Design the block that fixes a ball screw endways in a sliding table: it holds two angular-contact bearings, 28 across and 16 wide together, and behind them a seal 24 × 3 that runs on a 16 mm sleeve, with a 34 mm square retainer in front whose spigot is 27.95 across and 1.9 long and whose M3 screws sit on 25 square. The screw axis is 22.5 above a base with two 6.03 reamed holes at ±15 and slots for M6 nuts at ±30, all 11 behind the retainer's face; a carriage channel 76 wide passes over, its roof 43.5 above the base, and the nut's housing comes to 29.5 behind that face. Thrust is 1,070 N either way and 5,100 N at a stop, in workshop dust; 500 a year.

The passing carriage limits the outline: 73 wide and 41.5 high leaves 1.5 a side and 2 above. At 22 thick, the block stops 7.5 short of the nut's housing.

The bearing seat is 17.5 deep for 16 of bearings. The spigot is 0.4 longer than the 1.5 left over, so it always clamps the outer rings before the retainer touches the face. Behind the seat a 24 mm recess takes the seal, which goes in first, through the bearing seat. Both seats are bored in one set-up, so the seal runs true to the bearings.

Thrust goes into the base through two 6 mm dowels pressed 6 deep into the foot: at a stop, 2,550 / (6 × 5.4) = 79 MPa, which 6061-T6 bears. The M6 screws resist tipping, 5,100 × 22.5 / 11 = 10.4 kN together. Their heads are sunk 9, below the carriage's path. The block is milled from bar.

The model, in CadQuery:

```python
"""Bearing block. About the screw axis, the retainer's face on z = 0, +y up."""

import math
import cadquery as cq

PITCH = {2.5: 0.45, 3: 0.5, 4: 0.7, 5: 0.8, 6: 1.0, 8: 1.25}
TAP_DRILL = {3: 2.5, 4: 3.3, 5: 4.2, 6: 5.0, 8: 6.8}
CLEARANCE = {3: 3.4, 5: 5.5, 6: 6.6, 8: 9.0}
COUNTERBORE = {3: 6.0, 5: 9.0, 6: 11.0, 8: 14.0}
DRILL_ANGLE = 140
EDGE = 0.5  # chamfer round the top
MOUTH = 0.3  # chamfer on the mouths of holes, and lead-in of seats
DOWEL_DRILL = {3: 2.8, 6: 5.8}
DOWEL_REAM = {3: 2.99, 6: 5.98}
DOWEL_IN, REAM_ROOM = 6, 0.5
BASE_H = 30
CELL = 30
SEAT_DEPTH = 0.5
SEAT_Z = BASE_H - SEAT_DEPTH
AXIS_Z = 52
BLOCK_W = 73
BLOCK_TOP = 71
BLOCK_T = 22
BLOCK_SINK, BLOCK_R = 9, 1
BLOCK_DOWEL = 6
BLOCK_DOWEL_X = CELL / 2
THRUST_BEARING = (12, 28, 8)  # 7001: bore, outside, width
THRUST_SEAT_DEPTH = 17.5
LIP_SEAL = (16, 24, 3)  # shaft, outside, width
LIP_SEAT_DEPTH, LIP_SHOULDER_D = 3.5, 20
RETAINER_HOLES = 25
RETAINER_THREAD = 8.5
SIDES = (-1, 1)


def grid(across, along, x=0, y=0):
    """The four corners of a rectangular hole pattern."""
    return [(x + i * across / 2, y + j * along / 2) for i, j in ((-1, -1), (-1, 1), (1, 1), (1, -1))]


BLOCK_DOWELS = [(side * BLOCK_DOWEL_X, SEAT_Z - AXIS_Z, -BLOCK_T / 2) for side in SIDES]
RETAINER_SCREWS = grid(RETAINER_HOLES, RETAINER_HOLES)


def point_length(d):
    return d / 2 / math.tan(math.radians(DRILL_ANGLE / 2))


def drilled_depth(size, thread):
    """A blind hole is drilled three pitches deeper than its thread."""
    return thread + 3 * PITCH[size]


def turned(*points):
    """A solid of revolution about z from its (radius, z) outline."""
    return cq.Workplane("XZ").polyline(points).close().revolve(360, (0, 0), (0, 1))


def blind_hole(d, depth, drill, drill_depth):
    """The room of a tapped or reamed hole under z = 0, with its chamfer and the drill's point."""
    return turned((0, 0), (d / 2 + MOUTH, 0), (d / 2, -MOUTH), (d / 2, -depth), (drill / 2, -depth),
                  (drill / 2, -drill_depth), (0, -drill_depth - point_length(drill)))


def tapped_hole(size, thread):
    return blind_hole(size, thread, TAP_DRILL[size], drilled_depth(size, thread))


def dowel_hole(size, fit=DOWEL_REAM, depth=DOWEL_IN):
    return blind_hole(fit[size], depth, DOWEL_DRILL[size], depth + REAM_ROOM)


def screw_hole(size, sink, through):
    """The room of a counterbored hole for a socket screw, under z = 0."""
    bore, hole = COUNTERBORE[size] / 2, CLEARANCE[size] / 2
    return turned((0, 0), (bore + MOUTH, 0), (bore, -MOUTH), (bore, -sink), (hole, -sink), (hole, -through), (0, -through))


top, foot = BLOCK_TOP - AXIS_Z, SEAT_Z - AXIS_Z
seat, seal = THRUST_BEARING[1] / 2, LIP_SEAL[1] / 2
seal_end = THRUST_SEAT_DEPTH + LIP_SEAT_DEPTH

block = (
    cq.Workplane("XY")
    .box(BLOCK_W, top - foot, BLOCK_T)
    .translate((0, (top + foot) / 2, -BLOCK_T / 2))
    .edges("|Y").fillet(BLOCK_R)
    .faces(">Y").edges().chamfer(EDGE)
)

for hole in BLOCK_DOWELS:
    block = block.cut(dowel_hole(BLOCK_DOWEL).rotate((0, 0, 0), (1, 0, 0), 90).translate(hole))

block = block.cut(turned(
    (0, 0),
    (seat + MOUTH, 0), (seat, -MOUTH), (seat, -THRUST_SEAT_DEPTH),  # H7 seat of the 7001 pair
    (seal + MOUTH, -THRUST_SEAT_DEPTH), (seal, -THRUST_SEAT_DEPTH - MOUTH), (seal, -seal_end),
    (LIP_SHOULDER_D / 2, -seal_end), (LIP_SHOULDER_D / 2, -BLOCK_T),
    (0, -BLOCK_T),
))

for side in SIDES:
    screw = screw_hole(6, BLOCK_SINK, top - foot).rotate((0, 0, 0), (1, 0, 0), -90)
    block = block.cut(screw.translate((side * CELL, top, -BLOCK_T / 2)))

for x, y in RETAINER_SCREWS:
    block = block.cut(tapped_hole(3, RETAINER_THREAD).translate((x, y, 0)))

result = block
```
